To charge, a delivery robot drives its front wall against a dock with two sprung contacts, and each pole needs a bare conductor there that carries 7 A at 29.2 V. The dock's contact may land 40 mm to either side of the conductor's middle and 4 mm high or low, and the other pole lies 42 mm away, centre to centre. The wall is 3 mm plastic and can be slotted to suit; behind it a backing board has a round-ended pocket 110.3 × 11.3 mm and 7 mm deep, M4 screws 42 mm to each side of the middle, and a window for an M4 ring terminal, 8.5 mm across, 14 mm off the middle. Robots dock several times a day for years, and 600 conductors are needed annually.

The face is rubbed at every docking and must stay conductive, so the strip is solid brass C360, nickel plated. It mills quickly and takes threads well. At 600 a year a casting or stamping tool wouldn't pay.

The face is 113 × 14 mm with round ends. It covers the dock's error with room to spare and leaves 28 mm of plastic to the other pole. It stands 2 mm proud of the wall, and a 1 mm bevel lets the contact slide on.

Behind the face the strip steps in by 1.5 mm all round to a shank of 110 × 11 mm. The shoulder bears on the wall's outside, and the screws pull it there from behind. The shank reaches 6 mm past the wall into a 7 mm pocket, so it can't bottom before the shoulder seats.

Three M4 threads, 7.2 mm deep, leave 3.8 mm of brass under the face. The middle one holds the terminal directly on the brass.

CAD program (CadQuery, mm):

```python
"""Contact strip; z = 0 is its back, inside the robot, and the face that the dock touches is at z = 11."""

import cadquery as cq

CONTACT_L = 113
CONTACT_W = 14
CONTACT_PROUD = 2
CONTACT_T, CONTACT_BEVEL, CONTACT_SCREWS, CONTACT_THREAD = 11, 1, 84, 7.2
CONTACT_SHOULDER = 1.5
TERMINAL_X = -14

CONTACT_THREADS = [(x, 0) for x in (-CONTACT_SCREWS / 2, TERMINAL_X, CONTACT_SCREWS / 2)]

shank = (
    cq.Workplane("XY")
    .slot2D(CONTACT_L - 2 * CONTACT_SHOULDER, CONTACT_W - 2 * CONTACT_SHOULDER)
    .extrude(CONTACT_T - CONTACT_PROUD)
)
head = (
    cq.Workplane("XY")
    .workplane(offset=CONTACT_T - CONTACT_PROUD)
    .slot2D(CONTACT_L, CONTACT_W)
    .extrude(CONTACT_PROUD)
    .faces(">Z")
    .chamfer(CONTACT_BEVEL)
)
threads = cq.Workplane("XY").pushPoints(CONTACT_THREADS).circle(4 / 2).extrude(CONTACT_THREAD)  # M4

result = shank.union(head).cut(threads)
```
